Four servo boxes in a small robot, two in the hips and two in the feet, need a lid that pupils can screw on from outside, so 120 are made a year. From the middle of the servo's seat, the box below is 53.5 x 27.5 mm with two long walls, 50.1 mm long and 12.5 mm high, whose inner faces are at y = ±12.25 and which take M3 screws at x = ±19.5, z = 6.25; the servo fills the middle to z = 12.2, its ears reach x = ±16.15 and ribs beside it x = ±15.8. In the hips, cheeks 2.2 mm high stand on the seat at x = ±19.5, out to y = ±10.55, and those at -x hold nuts 2.4 mm high at y = ±6.5, with screw tips up to z = 3.5. In the hips the end at -x is also screwed to a front panel at y = ±6.5, z = 6.25, and the servo's lead leaves toward that end with a plug of 7.6 x 2.6 mm; a stalled servo pushes on the lid with about 7 N.

The box already has its long walls, so the cover supplies the top, 1 mm thick, and the two ends, 1.5 mm thick. Four tabs go down inside the long walls. They start at x = 16.5 mm, 0.35 mm clear of the servo's ears. Their outer faces are at y = ±12.15, which leaves 0.1 mm a side: at ±12.25, like the walls' inner faces, they would have no clearance, and a print that comes out 0.1 mm full would jam. The screws draw the walls onto them. Their inner faces are at y = ±10.75, 0.2 mm clear of the cheeks in the hips, so the tabs are 1.4 mm thick.

Nuts can't be held inside a closed box. Each tab is backed by a 3 mm pad with a slot, 5.7 mm wide with a 5.4 mm neck, that an M3 nut clicks into. Two more slots at the -x end serve the front panel. The pads start at z = 2.5 mm and so shut in the nuts on the seat, with grooves for the screw tips.

A 10 x 10.5 mm window at the same end lets the lead out with its plug on. In the feet the same cover is used and its end slots stay empty.

It prints in PLA on its top, ends and tabs upright. The slots' width then stands upright too, so layers are 0.2 mm, 27 of which make the neck.

CAD program (FreeCAD, mm):

```python
"""Servo cover. Top and ends of a servo box, with four tabs for the screws in the long walls of the box below; it prints on its top."""

import math
import FreeCAD as App
import Part
from FreeCAD import Vector

PITCH = 13
WALL = 1.5
HOLE, MOUTH = 4, 4.4  # every hole of the grid widens at both faces
LEAD_IN = 0.3
DROP = 2.8  # centre to peak of a teardrop hole, which prints in an upright wall without sagging
EDGE_RADIUS = 0.6
PUSH = 0.2  # clearance of a part that is pushed in
HALF = PITCH / 2
CLEARANCE = 3.4
FLATS = 5.5
NUT = 2.4
SINK, SLOT_WALL = 0.5, 0.9  # how far the slot is let into the wall; its floor and cheeks
SLOT_WIDTH, SLOT_HEIGHT, SLOT_END = FLATS + PUSH, NUT + PUSH, 3.2
NECK, NECK_END, SLOT_MOUTH = 5.4, 2.2, 3  # width of the neck; from the screw's axis to its end, and to where the floor stops
PAD, RIM = SLOT_HEIGHT + SLOT_WALL - SINK, SLOT_WIDTH / 2 + SLOT_WALL  # the pad that holds a slot: height on the wall, and half its width
BOX_LENGTH, BOX_DEPTH, BOX_HEIGHT = 4 * PITCH + WALL, 2 * PITCH + WALL, PITCH + WALL
SKIN = 1  # floor and top, on both sides of the servo
SERVO_ROOM = BOX_HEIGHT - 2 * SKIN
BOX_SCREW_X = 1.5 * PITCH
TAB_START = BOX_SCREW_X - SLOT_MOUTH
LEAD_WINDOW, LEAD_WINDOW_AT = (10, 10.5), (-19, 4.25)
X, Y, Z = Vector(1, 0, 0), Vector(0, 1, 0), Vector(0, 0, 1)


def frame(at, out, along):
    """A place whose z points along out and whose x points along along."""
    return App.Placement(Vector(*at), App.Rotation(along, out.cross(along), out, "ZXY"))


def row(count, pitch=PITCH):
    """Evenly spaced positions, centred on zero."""
    return [(k - (count - 1) / 2) * pitch for k in range(count)]


def block(length, width, height, x=0, y=0, z=0):
    """A box that stands on the height z, centred on x and y."""
    return Part.makeBox(length, width, height, Vector(x - length / 2, y - width / 2, z))


def polygon(points):
    """A flat face with these corners."""
    return Part.Face(Part.makePolygon(points + points[:1]))


def hole_form(depth, teardrop):
    """The kit's hole, from z = 0 down through a wall; a teardrop's peak points along x."""
    r, flare = HOLE / 2, (MOUTH - HOLE) / 2
    side = [(0, 0), (r + flare, 0), (r, -flare), (r, flare - depth), (r + flare, -depth), (0, -depth)]
    form = polygon([Vector(x, 0, z) for x, z in side]).revolve(Vector(0, 0, 0), Z, 360)
    if teardrop:
        peak = [(0, 0), (0.75 * r, -0.63 * r), (DROP, 0), (0.75 * r, 0.63 * r)]
        form = form.fuse(polygon([Vector(x, y, 0) for x, y in peak]).extrude(Vector(0, 0, -depth))).removeSplitter()
    return form


def slot_form():
    """The room for a captive nut on the wall z = 0: seat, neck, the well at +x that it is laid into, and the hole for the screw's tip."""
    half, slope, well_end = SLOT_WIDTH / 2, math.tan(math.radians(30)), PITCH - SLOT_MOUTH
    flank = lambda y: (SLOT_WIDTH - y) * slope  # the seat is a hexagon
    side = [(-SLOT_END, SLOT_WIDTH - SLOT_END / slope), (-flank(half), half), (flank(half), half), (flank(NECK / 2), NECK / 2), (NECK_END, NECK / 2), (SLOT_MOUTH, half)]
    outline = [(x, -y) for x, y in side] + side[::-1]
    seat = polygon([Vector(x, y, -SINK) for x, y in outline]).extrude(Vector(0, 0, SLOT_HEIGHT))
    well = block(well_end - SLOT_MOUTH, SLOT_WIDTH, SINK + PAD, x=(SLOT_MOUTH + well_end) / 2, z=-SINK)
    tip = Part.makeCylinder(CLEARANCE / 2, PAD + SINK)
    return seat.multiFuse([well, tip]).removeSplitter()


def kit_holes(part, points, out, peak=None, depth=WALL):
    """Cuts kit holes into the face that looks along out; with a peak they are teardrops."""
    along = peak if peak is not None else X
    form = hole_form(depth, peak is not None)
    return part.cut([form.transformed(frame(p, out, along).toMatrix()) for p in points])


def nut_slots(part, points, out, mouth):
    """Cuts slots for captive nuts into a pad on the face that looks along out; they open toward mouth."""
    form = slot_form()
    return part.cut([form.transformed(frame(p, out, mouth).toMatrix()) for p in points])


def nut_pair(part, middle, out, along):
    """Two slots a pitch apart, which share the well between them."""
    for s in (-1, 1):
        part = nut_slots(part, [Vector(*middle) + along * (s * HALF)], out, along * -s)
    return part


middle, tab_y, end_x = SERVO_ROOM / 2, BOX_DEPTH / 2 - WALL, BOX_LENGTH / 2 - WALL
pad_y = tab_y - WALL - PAD

cover = block(BOX_LENGTH, BOX_DEPTH, SERVO_ROOM + SKIN)
cover = cover.makeFillet(EDGE_RADIUS, [e for e in cover.Edges if e.BoundBox.ZLength > SERVO_ROOM])
cover = cover.cut(block(2 * end_x, BOX_DEPTH, SERVO_ROOM))

# tabs, which go in between the long walls with half the clearance on each side
inner, outer = tab_y - WALL, tab_y - PUSH / 2
tab = [(inner, PUSH), (outer - LEAD_IN, PUSH), (outer, PUSH + LEAD_IN), (outer, SERVO_ROOM), (inner, SERVO_ROOM)]
added = []
for end in (-1, 1):
    for s in (-1, 1):
        profile = polygon([Vector(end * TAB_START, s * y, z) for y, z in tab])
        added.append(profile.extrude(Vector(end * (end_x - TAB_START), 0, 0)))

# pads for the nuts behind the tabs, and at the end that meets the front plate
for end in (-1, 1):
    for s in (-1, 1):
        added.append(block(end_x - TAB_START, PAD, middle + RIM, end * (end_x + TAB_START) / 2, s * (pad_y + PAD / 2), middle - RIM))
added.append(block(PAD, 2 * (tab_y - WALL), middle + RIM, x=PAD / 2 - end_x, z=middle - RIM))
cover = cover.multiFuse(added).removeSplitter()

# room for the tips of the screws that come up through the seat
for x in (-BOX_SCREW_X, BOX_SCREW_X):
    cover = cover.cut(block(CLEARANCE, 2 * (pad_y + SLOT_WALL), middle, x=x))

cover = cover.cut(block(*LEAD_WINDOW, SKIN, *LEAD_WINDOW_AT, SERVO_ROOM))
sections = []
for inset in (NUT, 0):  # the pads slope in under it
    dx, dy = LEAD_WINDOW[0] / 2 - inset, LEAD_WINDOW[1] / 2 - inset
    corners = [(-dx, -dy), (dx, -dy), (dx, dy), (-dx, dy), (-dx, -dy)]
    sections.append(Part.makePolygon([Vector(LEAD_WINDOW_AT[0] + x, LEAD_WINDOW_AT[1] + y, SERVO_ROOM - inset) for x, y in corners]))
cover = cover.cut(Part.makeLoft(sections, True, True))

cover = kit_holes(cover, [(x, y, SERVO_ROOM + SKIN) for x in row(4) for y in row(2) if (x, y) != (-BOX_SCREW_X, HALF)], Z, depth=SKIN)
cover = nut_pair(cover, (-end_x, 0, middle), X, Y)
for s in (-1, 1):
    for end in (-1, 1):
        cover = nut_slots(cover, [(end * BOX_SCREW_X, s * (tab_y - WALL), middle)], Y * -s, X * -end)
    cover = kit_holes(cover, [(x, s * tab_y, middle) for x in (-BOX_SCREW_X, BOX_SCREW_X)], Y * s, peak=Z * -1)
    cover = kit_holes(cover, [(s * BOX_LENGTH / 2, y, middle) for y in row(2)], X * s, peak=Z * -1)

result = cover.removeSplitter()
Part.show(result)
```
